Under the deck of a floating buoy this part carries a flat arm with a 0.42 kg water sonde, which swings on an M6 bolt from level, pointing to the bow, to straight down, and must stop at both ends and be clamped by hand between them. Taking the pivot as origin, with x across from the arm's face, y aft and z up, the deck's underside is at z = 32.95 mm and its 4.5 mm holes for M4 screws are at x = 14 and 35, y = -41 and 6 mm; the arm has a 6 mm stud 35 mm from the pivot, and a cable passes at x = 59 mm. The level arm's weight makes 1.4 N m, the clamp should hold 10 N m in waves, and 20 are made yearly.

The stud can do both jobs, stop and clamp, if it runs in a curved slot. The part is a plate 8 mm thick with a slot of 35 mm radius, 6.6 mm wide. The slot's ends are drawn in by half a degree at each end to take up the stud's play, so the arm stops at 0 and 90 degrees. A rim of 9.7 mm remains outside the slot.

A block 42 mm wide, 61 mm long and 11 mm thick joins the plate to the deck. It has four holes 9.5 mm deep for M4 inserts, and a 3 mm radius at the root.

I print it solid in PETG with the arm's face on the bed. That face comes out flat for the clamp, and the slot's loads run along the layers. The block bends across them, which is the weak direction: 10 N m over screw rows 47 mm apart pulls with 213 N, so I keep the block thick.

The part in FreeCAD (millimetres):

```python
"""Pivot bracket. The arm swings about x against the face x = 0; the slot's ends stop its clamp stud."""

import math
import FreeCAD as App
import Part
from FreeCAD import Vector

HULL_D = 174
SEAM_H = 0.3
PIPE_D = 21.3
M6_HOLE = 6.6
PIVOT_Z = 65
SWING = 90
STUD_D = 6
QUADRANT_R, BRACKET_T, BRACKET_RIM, BRACKET_W, BRACKET_TOP_T, BRACKET_ROOT = 35, 8, 13, 42, 11, 3
BRACKET_SCREWS = [(x, y) for y in (-41, 6) for x in (14, 35)]
INSERT_DEPTH = 9.5
PIPE_Z = HULL_D / 2 + SEAM_H
DECK_BOTTOM = PIPE_Z + PIPE_D / 2

top, reach = DECK_BOTTOM - PIVOT_Z, QUADRANT_R + BRACKET_RIM
play = math.degrees((M6_HOLE - STUD_D) / 2 / QUADRANT_R)


def polar(radius, angle):
    """Point in the YZ plane, with the angle in degrees from +y towards +z."""
    a = math.radians(angle)
    return Vector(0, radius * math.cos(a), radius * math.sin(a))


# Plate, with its lower corner rounded
corner_r = BRACKET_RIM - 1
corner = Vector(0, BRACKET_RIM - corner_r, corner_r - reach)
points = [
    corner + polar(corner_r, 0),
    Vector(0, BRACKET_RIM, top),
    Vector(0, -reach, top),
    polar(reach, 180),
]
edges = [Part.makeLine(p, q) for p, q in zip(points, points[1:])]
edges += [
    Part.Arc(polar(reach, 180), polar(reach, 180 + SWING / 2), polar(reach, 180 + SWING)).toShape(),
    Part.makeLine(polar(reach, 180 + SWING), corner + polar(corner_r, 270)),
    Part.Arc(corner + polar(corner_r, 270), corner + polar(corner_r, 315), corner + polar(corner_r, 0)).toShape(),
]
plate = Part.Face(Part.Wire(edges)).extrude(Vector(BRACKET_T, 0, 0))

# Pivot hole and curved slot
pivot = Part.makeCylinder(M6_HOLE / 2, BRACKET_T, Vector(0, 0, 0), Vector(1, 0, 0))
start, end = 180 + play, 180 + SWING - play
middle = (start + end) / 2
slot_r = M6_HOLE / 2
outer, inner = QUADRANT_R + slot_r, QUADRANT_R - slot_r
slot = Part.Wire([
    Part.Arc(polar(outer, start), polar(outer, middle), polar(outer, end)).toShape(),
    Part.Arc(polar(outer, end), polar(QUADRANT_R, end) + polar(slot_r, end + 90), polar(inner, end)).toShape(),
    Part.Arc(polar(inner, end), polar(inner, middle), polar(inner, start)).toShape(),
    Part.Arc(polar(inner, start), polar(QUADRANT_R, start) + polar(slot_r, start - 90), polar(outer, start)).toShape(),
])
plate = plate.cut([pivot, Part.Face(slot).extrude(Vector(BRACKET_T, 0, 0))])

# Top flange
flange = Part.makeBox(BRACKET_W, reach + BRACKET_RIM, BRACKET_TOP_T, Vector(0, -reach, top - BRACKET_TOP_T))
bracket = plate.fuse(flange).removeSplitter()
root = [
    e for e in bracket.Edges
    if abs(e.CenterOfMass.x - BRACKET_T) < 1e-3 and abs(e.CenterOfMass.z - (top - BRACKET_TOP_T)) < 1e-3
]
bracket = bracket.makeFillet(BRACKET_ROOT, root)

inserts = [
    Part.makeCylinder(2.5, INSERT_DEPTH, Vector(x, y, top - INSERT_DEPTH)) for x, y in BRACKET_SCREWS
]  # for M4 inserts

result = bracket.cut(inserts)
Part.show(result)
```
